The tool release on our milling spindle has a small oil well in the top of a 36 mm thick plate. We need its lid, through which the fitter also lets out air when filling.

The datum is the middle of the plate's top face. The well is a slot 34 mm long and 13.5 mm wide, lying across the plate, with its centre 25 mm to the far side and 5.5 mm to the rear. M5 threads, 10 mm deep, lie on the middle line, 40 mm to the near side and 47 mm to the far side. A card gasket, 120 x 30 x 0.5 mm, goes underneath.

The well is open to a vented oil cup, so it sees no working pressure, but oil stands up to the lid. Air must leave straight above the well through a hole that takes a G1/8 plug, 7 mm long. The motor hangs 59 mm above the plate. Expect coolant splashes. Quantity: 300 a year.

With no pressure underneath, the lid only has to press the gasket evenly and carry the bleed plug. It is a flat strip of mild steel, milled, drilled and painted against coolant.

The outline follows the gasket, 120 x 30 mm. That fits on the 36 mm plate and leaves 2.75 mm of sealing land along the well's rear side, where it is narrowest.

The plug sets the thickness. At 7.94 mm, the strip holds all 7 mm of its thread, so the plug neither stands out nor reaches into the well. Its parallel thread does not seal by itself, so the plug goes in with a soft thread sealant. The G1/8 hole is directly over the well's centre, 25 mm across and 5.5 mm back.

Two countersunk holes take M5 screws, whose heads sink level with the top. The holes keep the plate's uneven spacing of 40 and 47 mm. Turned end for end, the lid will not line up, so the bleed hole cannot end up over solid metal. The gasket can still be laid face down, which would cover nearly all of the bleed hole, so the fitter must see that its slot lies over the well.

The model, in build123d:

```python
"""Well cover. Its origin is the middle of its underside, which the gasket holds 0.5 mm above the plate's top face.
X points to the far side, Y to the front and Z up. FRONT, UP, DOWN and the MID_ taps keep the plate's own axes,
with Y up and Z to the rear, so on the lid FRONT points straight down."""

from typing import NamedTuple
from build123d import *

FRONT = (0, 0, -1)
UP = (0, 1, 0)
DOWN = (0, -1, 0)
PITCH = {4: 0.7, 5: 0.8, 6: 1, 8: 1.25, 10: 1.5, 12: 1.75}
G18_D, G18_PITCH = 9.73, 0.907  # G1/8 port
SQUARE = 134
MID_T = 36
FOOT_T = 7.94
WELL_X = 25
WELL_Z = 23.5
STRIP_L = 120
STRIP_W = 30


class Holes(NamedTuple):
    """Like holes from places along way. kind: drill, flat (square floor), sink (a cone) or tap (drilled on to core)."""
    places: list
    way: tuple
    d: float
    depth: float
    kind: str = "drill"
    pitch: float = 0
    core: float = 0

    def seats(self, lift=0):
        return [Plane(Vector(p) - Vector(self.way).normalized() * lift, z_dir=-Vector(self.way)).location for p in self.places]


def tapped(places, way, d, depth, pitch=0, core=0):
    pitch = pitch or PITCH[d]
    return Holes(places, way, d, depth, "tap", pitch, core or depth + 2.5 * pitch)


def drill(*patterns):
    """Cuts the holes into the part that is being built."""
    for holes in patterns:
        with Locations(*holes.seats()):
            if holes.kind == "sink":
                Cone(0, holes.d / 2, holes.depth, align=BELOW, mode=Mode.SUBTRACT)
            else:
                Cylinder(holes.d / 2, holes.depth, align=BELOW, mode=Mode.SUBTRACT)
            if holes.kind == "tap":
                Cylinder(round(holes.d - holes.pitch + 0.01, 1) / 2, holes.core, align=BELOW, mode=Mode.SUBTRACT)


BELOW = (Align.CENTER, Align.CENTER, Align.MAX)
HALF = SQUARE / 2
MID_Z = MID_T / 2
MID_COVER_TAPS = tapped([(x, HALF, MID_Z) for x in (-40, 47)], DOWN, 5, 10)  # uneven, so that cover and gasket cannot be turned end for end
MID_FOOT_TAPS = tapped([(x, -HALF, MID_Z) for x in (-42, 42)], UP, 5, 10)
COVER_SCREWS, FOOT_SCREWS = ([(x, 0, FOOT_T) for x, _, _ in taps.places] for taps in (MID_COVER_TAPS, MID_FOOT_TAPS))
BLEED_PORT = tapped([(WELL_X, MID_Z - WELL_Z, FOOT_T)], FRONT, G18_D, FOOT_T + 2, G18_PITCH)
SINK_D = 11.2


def strip(width, corner, screws, *holes):
    with BuildPart() as piece:
        with BuildSketch():
            RectangleRounded(STRIP_L, width, corner)
        extrude(amount=FOOT_T)
        with Locations(*screws):
            CounterSinkHole(2.75, SINK_D / 2, counter_sink_angle=90)
        drill(*holes)
    return piece.part


result = strip(STRIP_W, 2, COVER_SCREWS, BLEED_PORT)
```
